- Ties the rear legs of a wardrobe base together, carries the rear ends of the drawer runners, and takes the blow when a drawer is shut.
- Datum: mid-length, inner face, top face (132 above the floor).
- Legs: 1170 apart, with mortises 10.2 thick, 42.2 high and 27 deep, centred 15 behind the inner face and 25 below the top.
- Four runners: tenons 20 wide, 10 high and 18 long, at 37 and 565 either side, 16.5 below the top.
- A 6 mm plywood back enters the top by 5.5 and is glued there; its front is 12.3 behind the inner face.
- Two stop strips, 240 long and 12.3 deep, are glued on top from the inner face to that back, and glued to the back too, centred 301 either side. Each has three 3 mm screws, 90 apart, reaching 21 into the rail, 6.15 behind the inner face.
- Blow: an estimated 1.6 kN rearward on a strip, 12 above the top.
- Keep 70 clear above the floor. Out of sight. 800 a year.

Nobody sees this rail, so it is pine, 30 thick and 50 high, which leaves 82 under it. Its tenons are 10 × 42 and 25 long.

The blow tries to split the top across the grain. The strip, less its 1.5 rounded edge, and the plywood behind it form one foot, 16.8 × 240. That gives 1600 × 12 / 11300 = 1.7 MPa, where pine holds 2 to 3. It is enough, with little to spare for a real slam.

The back's groove is 6.6 wide and 6 deep and runs out at both shoulders, so one straight pass cuts it. The runner mortises are 20 deep and pass under the groove with 5.4 of wood between.

The strips' screws sit about two diameters from the face and from the groove, closer than the usual three. They therefore get 2.1 mm pilot holes, 21.5 deep.

The part in FreeCAD (millimetres):

```python
"""Lower rear rail, drawn about its centre: the brief's datum lies at y = 15, z = 25, and the inner face looks to +Y."""

import FreeCAD as App
import Part
from FreeCAD import Vector

BOTH = (-1, 1)
WIDTH = 1290
DEPTH = 480
POST = 60
GAP = 2  # round doors and beside drawers
EASE = 1.5  # radius on long edges
PLY = 6
OPENING = WIDTH - 2 * POST
FIT = 0.2
CHIP_ROOM = 2
PLY_PLAY = 0.6
GROOVE, PLY_GROOVE = 6, PLY + PLY_PLAY  # depth and width
LOWER_TENON_T, LOWER_TENON_LENGTH, LOWER_TENON_W = 10, 25, 42
STUB_TENON_T, STUB_TENON_LENGTH, STUB_TENON_W = 10, 18, 20
BACK_STOP_SCREW_D, BACK_STOP_SCREW_LENGTH = 3, 45
UNDER = 82  # clear above the floor
LOWER_H = 50
UPPER_H = 33
UPRIGHT_W = 34
RAIL_T = 30
RUNNER_W = 40
SILL = UNDER + LOWER_H
LOWER_Z = SILL - LOWER_H / 2
RUNNER_Z = SILL - UPPER_H / 2
DRAWER_W = (OPENING - UPRIGHT_W) / 2 - 2 * GAP
DRAWER_X = [s * (OPENING + UPRIGHT_W) / 4 for s in BOTH]
DRAWER_L = 450
BACK_STOP_H = 24
BACK_STOP_SCREWS_X = (-90, 0, 90)
BASE_BACK_IN = (RAIL_T - PLY_PLAY) / 2  # from the rear face to the middle of the base's back, which lies against its grooves' rear walls
BACK_STOP_T = DEPTH - BASE_BACK_IN - PLY / 2 - DRAWER_L  # fills the room behind the shut drawer
BACK_STOP_Y = DRAWER_L + BACK_STOP_T / 2
RUNNER_X = DRAWER_W / 2 + GAP - RUNNER_W / 2

# Square-ended, so that the tenon bears on its edges as well as its cheeks.
mortise_w = STUB_TENON_W + FIT
mortise_t = STUB_TENON_T + FIT
mortise_depth = STUB_TENON_LENGTH + CHIP_ROOM
runner_mortises = [
    Part.makeBox(
        mortise_w,
        mortise_depth,
        mortise_t,
        Vector(
            x + s * RUNNER_X - mortise_w / 2,
            RAIL_T / 2 - mortise_depth,
            RUNNER_Z - LOWER_Z - mortise_t / 2,
        ),
    )
    for x in DRAWER_X
    for s in BOTH
]

# Runs out past both shoulders, where it cuts 2 deep into the top of the tenons.
r = PLY_GROOVE / 2
end = (OPENING + 3 * PLY_GROOVE) / 2
top = LOWER_H / 2
a = Vector(-end + r, -r, top)
b = Vector(end - r, -r, top)
c = Vector(end - r, r, top)
d = Vector(-end + r, r, top)
outline = Part.Wire([
    Part.LineSegment(a, b).toShape(),
    Part.Arc(b, Vector(end, 0, top), c).toShape(),
    Part.LineSegment(c, d).toShape(),
    Part.Arc(d, Vector(-end, 0, top), a).toShape(),
])
groove = Part.Face(outline).extrude(Vector(0, 0, -GROOVE))

back_stop_pilots = [
    Part.makeCylinder(
        round(0.7 * BACK_STOP_SCREW_D, 1) / 2,
        BACK_STOP_SCREW_LENGTH - BACK_STOP_H + 0.5,
        Vector(x + dx, DEPTH - RAIL_T / 2 - BACK_STOP_Y, LOWER_H / 2),
        Vector(0, 0, -1),
    )
    for x in DRAWER_X
    for dx in BACK_STOP_SCREWS_X
]

rail = Part.makeBox(OPENING, RAIL_T, LOWER_H, Vector(-OPENING / 2, -RAIL_T / 2, -LOWER_H / 2))
rail = rail.makeFillet(EASE, [e for e in rail.Edges if e.BoundBox.XLength > 1])

tenon_l = OPENING + 2 * LOWER_TENON_LENGTH
tenons = Part.makeBox(
    tenon_l,
    LOWER_TENON_T,
    LOWER_TENON_W,
    Vector(-tenon_l / 2, -LOWER_TENON_T / 2, -LOWER_TENON_W / 2),
)

result = rail.fuse(tenons).removeSplitter()
for tool in runner_mortises + [groove] + back_stop_pilots:
    result = result.cut(tool)
result = result.removeSplitter()
Part.show(result)
```
